This pin carries the swinging stop dog that ends a robot's turning range.

- Datum: the top face of a cast iron boss on the turning head. The boss has a through bore of 30 mm, 56 mm deep.
- The dog lies on that face: 20 mm thick, with a hole of 34 mm. It must swing freely by 40° each way and can't lift off.
- Worst load: the drive's peak torque of 10,500 N m pushes the dog against a post 0.40 m from the turning axis. With the dog's wing bearing on the head, the pin takes about 46 kN sideways, at half the dog's thickness.
- The dog is put in place first. About 120 mm is free above the boss for bringing in the pin.
- Painted machine, wet hall; 300 pins a year.

A sideways load of 46 kN, 10 mm above the boss, bends the 30 mm section with 46,000 × 10 / 2,650 = 174 MPa. Tempered 42CrMo4 bar carries that with room to spare. The pin is turned in one piece, and its pressed end is ground.

- The lower end is 30.06 mm for a press fit in the boss. It is 54 mm long, 2 mm short of the bore's far end.
- The journal is 33.6 mm, which gives the dog 0.4 mm of play. Its step lands on the boss and sets the pressing depth.
- The journal is 20.5 mm high, so the 20 mm dog keeps 0.5 mm of end play under the head.
- The head is 46 mm across and 7.5 mm thick, and keeps the dog down without a washer or clip.
- At 82 mm overall, the pin still passes over the dog within the 120 mm.

The part in build123d (millimetres):

```python
"""Dog pin."""

import math
from build123d import *

TIGHT = 0.06
LOOSE = 0.2
DOG_BOSS_Z = (278, 334)
DOG_THICK = 20
DOG_PIN, DOG_BORE = 30, 34
AXES = {"X": ((0, 1, 0), (0, 0, 1), (1, 0, 0)), "Y": ((1, 0, 0), (0, 0, 1), (0, 1, 0)), "Z": ((1, 0, 0), (0, 1, 0), (0, 0, 1))}


def point(axis, at, level):
    u, v, w = map(Vector, AXES[axis[-1]])
    return u * at[0] + v * at[1] + w * level


def outline(axis, corners, level=0):
    """A closed outline through corners (u, v) or (u, v, radius)."""
    points, turns, edges = [point(axis, corner, level) for corner in corners], [], []
    for k, corner in enumerate(corners):
        here, radius = points[k], corner[2] if len(corner) > 2 else 0
        back, ahead = (points[k - 1] - here).normalized(), (points[(k + 1) % len(points)] - here).normalized()
        half = math.radians(back.get_angle(ahead)) / 2
        leg = radius / math.tan(half)
        turns.append((here + back * leg, here + (back + ahead).normalized() * (radius / math.sin(half) - radius), here + ahead * leg) if radius else (here,))
    for turn, following in zip(turns, turns[1:] + turns[:1]):
        if len(turn) == 3:
            edges.append(Edge.make_three_point_arc(*turn))
        if (turn[-1] - following[0]).length > 1e-6:
            edges.append(Edge.make_line(turn[-1], following[0]))
    return Wire(edges)


FEATURES = []


def feature(kind, **sizes):
    FEATURES.append({"kind": kind, **sizes})


def stepped(start, steps, lead, outward):
    """The corners (radius, z) of steps (diameter, end), with each edge that stands out chamfered."""
    corners = []
    for k, (diameter, end) in enumerate(steps):
        radius = diameter / 2
        for z, other, inward in ((start, k - 1, 1), (end, k + 1, -1)):
            proud = outward * (diameter - steps[other][0]) / 2 if 0 <= other < len(steps) else math.inf
            edge = [(radius - outward * lead, z), (radius, z + inward * lead)] if (outward > 0 or diameter > 20) and proud > lead else [(radius, z)]
            corners += edge[::inward]
        start = end
    return corners


def turned(start, outside, inside=None, lead=0.5, nose=0):
    """A turned body along z from start: outside and inside are steps (diameter, end); diameter 0 is solid; nose rounds the first edge."""
    inside = inside or [(0, outside[-1][1])]
    skin = stepped(start, outside, lead, 1)
    if nose:
        skin[:2] = [(outside[0][0] / 2, start, nose)]
    revolve(Face(outline("Y", skin + stepped(start, inside, lead, -1)[::-1])), Axis.Z)
    feature("turned", start=start, outside=outside, inside=inside, lead=lead, nose=nose)


with BuildPart() as pin:
    turned(DOG_BOSS_Z[0] - DOG_BOSS_Z[1] + 2, [(DOG_PIN + TIGHT, 0), (DOG_BORE - 2 * LOOSE, DOG_THICK + 0.5), (46, DOG_THICK + 8)], lead=1)

result = pin.part
```
